We need the plate that a laboratory rotary stage stands on, 100 a year. Take the stage's vertical axis as x = y = 0 and the plate's top as z = 0.

- The stage's housing covers x −50.5 to 45 and y ±45. On its −y side the motor and its bracket hang 6 mm above the plate, from x −43 to −12.5. Three M3 screws come down from it at (32, ±31.5) and (−20.5, 40) and reach 4.5 mm below the top.
- Two Ø3 dowels, 10 mm long, locate the stage at (±8.75, 0), half their length in the plate.
- A Ø12 post stands on the axis. An M5 × 12 cap screw from below pulls it down with about 4 kN; the housing around it bears on the plate outside Ø24.
- The bench has four M5 threads at 114 × 91 mm, centred on the axis. Some users will clamp the plate's edge instead.

Two loaded arms tilt the stage with up to 6 N·m. Nothing may touch the bench except the seating surface. It is a dry room, and large surfaces must be dark.

The plate has to sit without rocking, locate the stage and take the post screw's pull. I mill it from 6061-T6 and anodise it dark; 100 a year pay for no casting tools.

It measures 125 × 113 × 8.5 mm, which leaves a ledge of at least 11.5 mm around the housing for clamps. Under the motor's bracket there are only 6 mm of height, so clamps go elsewhere on the ledge. A pocket 103 × 93 mm and 3 mm deep in the underside makes it stand on a rim 10 to 11 mm wide. The bench holes lie in that rim, at full thickness, with 3.5 mm under their sunk heads.

The centre screw's counterbore is 5.3 mm deep from the bench plane, so the 5 mm head stays inside. The 3.2 mm left above it sees 4,000 / (π × 9 × 3.2) = 44 MPa in shear. Bending is the harder test: the head pushes up at about Ø7 and the housing down at Ø24, which puts 2,000 × (24 − 7) / π = 10,800 N·mm on a cut across the middle. Inside Ø24, less the counterbore and both dowel holes, that cut has 9 mm of the 5.5 mm floor: 10,800 / (9 × 5.5² / 6) = 240 MPa. 6061-T6 yields at about 275 MPa, and the floor outside Ø24 takes a share, so it holds. The pocket leaves 5.5 mm for the M3 threads, more than the screws' 4.5 mm. The dowel holes are 0.02 mm under size for a press fit.

The part in build123d (millimetres):

```python
"""Base plate. Here z = 0 is its underside, so the top, which is the brief's z = 0, lies at z = 8.5."""

from build123d import *

EDGE = 0.5
CORNER_R = 1
CLEAR = {2: 2.2, 2.5: 2.7, 3: 3.4, 4: 4.5, 5: 5.5}
COUNTERBORE = {2.5: 4.8, 3: 6, 4: 7.5, 5: 9}
PLATE_T = 8.5
BASE_L, BASE_W = 125, 113
BENCH_X, BENCH_Y, BENCH_HOLE_D, BENCH_BORE_D, BENCH_BORE = 114, 91, 6.6, 9, 5  # M5 heads sink in, M6 heads sit on washers; on a table's hole grid, clamps hold the rim
RELIEF_L, RELIEF_W, RELIEF_R, RELIEF = 103, 93, 10, 3  # the base stands on its rim
CENTRE_BORE = 5.3
DOWEL_D = 3
DOWEL_SPAN = 17.5
DOWEL_PRESS = 0.02
MOUNTS = [(32, -31.5), (32, 31.5), (-20.5, 40)]


def rectangle(xs, ys, r):
    """The corners (x, y, radius) of a rectangle."""
    return [(xs[0], ys[0], r), (xs[1], ys[0], r), (xs[1], ys[1], r), (xs[0], ys[1], r)]


def about(middle, size):
    return middle - size / 2, middle + size / 2


def outline(corners, plane=Plane.XY):
    """A sketch through corners (x, y, radius), listed anticlockwise."""
    with BuildSketch(plane) as sketch:
        Polygon(*[c[:2] for c in corners], align=None)
        for x, y, r in corners:
            if r:
                fillet(sketch.vertices().sort_by_distance((x, y, 0))[0], r)
    return sketch.sketch


def facing(normal, *points):
    """Places on a face that looks along normal."""
    return Locations(*[Plane(origin=p, z_dir=normal).location for p in points])


DOWN = (0, 0, -1)
DOWELS = [(-DOWEL_SPAN / 2, 0), (DOWEL_SPAN / 2, 0)]
BASE_OUTLINE = rectangle(about(0, BASE_L), about(0, BASE_W), CORNER_R)
RELIEF_OUTLINE = rectangle(about(0, RELIEF_L), about(0, RELIEF_W), RELIEF_R)


def stage_holes():
    """What a stage is fixed by, in a plate whose top face carries it."""
    with facing(DOWN, (0, 0, 0)):
        CounterBoreHole(CLEAR[5] / 2, COUNTERBORE[5] / 2, CENTRE_BORE)
    with Locations(*DOWELS):
        Hole((DOWEL_D - DOWEL_PRESS) / 2)
    with Locations(*MOUNTS):
        Hole(3 / 2)


with BuildPart() as plate:
    extrude(outline(BASE_OUTLINE), PLATE_T)
    chamfer(plate.edges().filter_by(Plane.XY), EDGE)
    extrude(outline(RELIEF_OUTLINE), RELIEF, mode=Mode.SUBTRACT)
    with Locations((0, 0, PLATE_T)), GridLocations(BENCH_X, BENCH_Y, 2, 2):
        CounterBoreHole(BENCH_HOLE_D / 2, BENCH_BORE_D / 2, BENCH_BORE)
    stage_holes()

result = plate.part
```
